The nose of a small aircraft has an opening 21 mm wide under its camera, and one part, 3,000 a year, must close it from below, turn with the camera and let a finger set the view from level to 25 degrees down. With the pivot as datum, the camera is 14 mm wide and high and 8 deep, with an M2 screw into each side on the pivot; under the screws' heads lie a neighbour's arms, 1.35 mm thick, which start 7.95 mm out on each side. Fixed ribs of 2.4 mm, from 7.1 mm outward, stand 9.4 mm aft of the pivot and 5.5 below it, and this part must meet them at 25 degrees; a slot under the nose, 1.8 mm wide and flared to 4.8 at its front end, is open to its finger grip. From 12 to 14 mm aft of the pivot, the nose's underside lies about 18 mm below it.

The camera's own side screws are the pivots, so this part only has to be clamped by them and keep step with the camera. It is moulded in nylon, which survives being flicked by hand.

A chin 1.3 mm thick and 20.2 mm wide closes the opening with 0.4 mm to spare on each side. It curves from front to back and rises 1.5 mm toward its sides, so that its corners stay clear as it swings.

Two cheeks stand up beside the camera, in the 0.95 mm between it and the neighbour's arms. Each has a slot 2.2 mm wide, open at the top, for the pivot screw. Such a slot can't carry the part: the tightened screw does, by pinching arm and cheek against the camera. A rib down the middle touches the camera's underside, so the two turn together. The rib is 1.3 mm thick at the camera and grows, with a draft of 0.6 degrees, to as much as 1.45 mm at the chin; if it thinned toward the chin instead, it would lock in the mould.

The cheeks' back edges lie 5 mm behind the pivot, and meet the fixed ribs at 25 degrees. Below the chin a fin sticks out about 10 mm as the finger grip. One of 6 mm would be too short: at 25 degrees its tip would lie 21.6 x cos 25° - 3.6 x sin 25° = 18.1 mm below the pivot, flush with the nose, and a finger couldn't get behind it to raise the view again. The back corner of the longer fin then lies 25.6 x cos 25° - 4.7 x sin 25° = 21.2 mm below the pivot, which leaves about 3 mm to push. The fin's sides taper by 0.6 degrees each, from 1.3 mm thick at the chin to 1.1 mm at the tip, to leave the mould.

The part in FreeCAD (millimetres):

```python
"""Camera cradle."""

import math
import FreeCAD as App
import Part
from FreeCAD import Vector

CLEAR = 2.2
CAMERA_SIZE = 14
CAMERA_DEPTH = 8
CHEEK = 0.95
CRADLE_EDGE = 5
NOSE_GAP = 10.5
CHIN, CHIN_CROWN = [(-7.2, -10.6), (-1, -13.7), (5, -15.6)], 1.5  # on the centre line; its sides rise with the hull's
CHIN_HALF = NOSE_GAP - 0.4


def slab(outline, start, end):
    """An outline in the YZ plane, drawn out from start to end along X."""
    points = [Vector(start, y, z) for y, z in outline]
    return Part.Face(Part.makePolygon(points + points[:1])).extrude(Vector(end - start, 0, 0))


def block(x0, x1, y0, y1, z0, z1, draft):
    """A box that widens from z0 toward z1."""
    more = abs(z1 - z0) * math.tan(math.radians(draft))
    wires = []
    for z, m in ((z0, 0), (z1, more)):
        points = [Vector(x0 - m, y0 - m, z), Vector(x1 + m, y0 - m, z), Vector(x1 + m, y1 + m, z), Vector(x0 - m, y1 + m, z)]
        wires.append(Part.makePolygon(points + points[:1]))
    return Part.makeLoft(wires, True, True)


def both_sides(half):
    return [half, half.mirror(Vector(0, 0, 0), Vector(1, 0, 0))]


def chin_line(x=0.0, rise=0.0):
    """The chin's underside at x, or a line that much above it."""
    return [Vector(x, y, z + rise + CHIN_CROWN * (x / CHIN_HALF) ** 2) for y, z in CHIN]


inner = CAMERA_SIZE / 2
sections = []
for x in (-CHIN_HALF, 0, CHIN_HALF):
    under, over = chin_line(x), chin_line(x, 1.3)
    sections.append(Part.Wire([
        Part.Arc(*under).toShape(),
        Part.LineSegment(under[-1], over[-1]).toShape(),
        Part.Arc(*over[::-1]).toShape(),
        Part.LineSegment(over[0], under[0]).toShape(),
    ]))
cradle = Part.makeLoft(sections, True, False)

rib = block(-0.65, 0.65, 0.1 - CAMERA_DEPTH / 2, CRADLE_EDGE - 0.1, -inner, -20, 0.6)
rib = rib.common(slab([(-4, 0), (-4, -11.6), (-1, -13.2), (CRADLE_EDGE, -15), (CRADLE_EDGE, 0)], -1, 1))
cradle = cradle.fuse(rib)

# The fin tapers toward its tip, which still stands about 3 mm out of the nose at 25 degrees
fin = block(-0.7, 0.7, -2, 6, -12, -26, -0.6)
fin = fin.common(slab([(-1.2, -13), (3.6, -25.6), (4.7, -25.6), (CRADLE_EDGE, -15)], -1, 1))
cradle = cradle.fuse(fin)

cheek = slab([(-4, -10.8), (-1, -12.3), (CRADLE_EDGE + 0.1, -14.1), (CRADLE_EDGE - 0.05, 4), (CLEAR / 2 + 0.05, 4), (CLEAR / 2, 0),
              (-CLEAR / 2, 0), (-CLEAR / 2 - 0.05, 4), (-3.7, 4)], 0, 10)
cheek = cheek.common(block(inner + 0.06, inner + CHEEK - 0.05, -9, 9, 4, -16, 0.5))
cheek = cheek.cut(Part.makeCylinder(CLEAR / 2, 10, Vector(0, 0, 0), Vector(1, 0, 0)))
for side in both_sides(cheek):
    cradle = cradle.fuse(side)

result = cradle.removeSplitter()
Part.show(result)
```
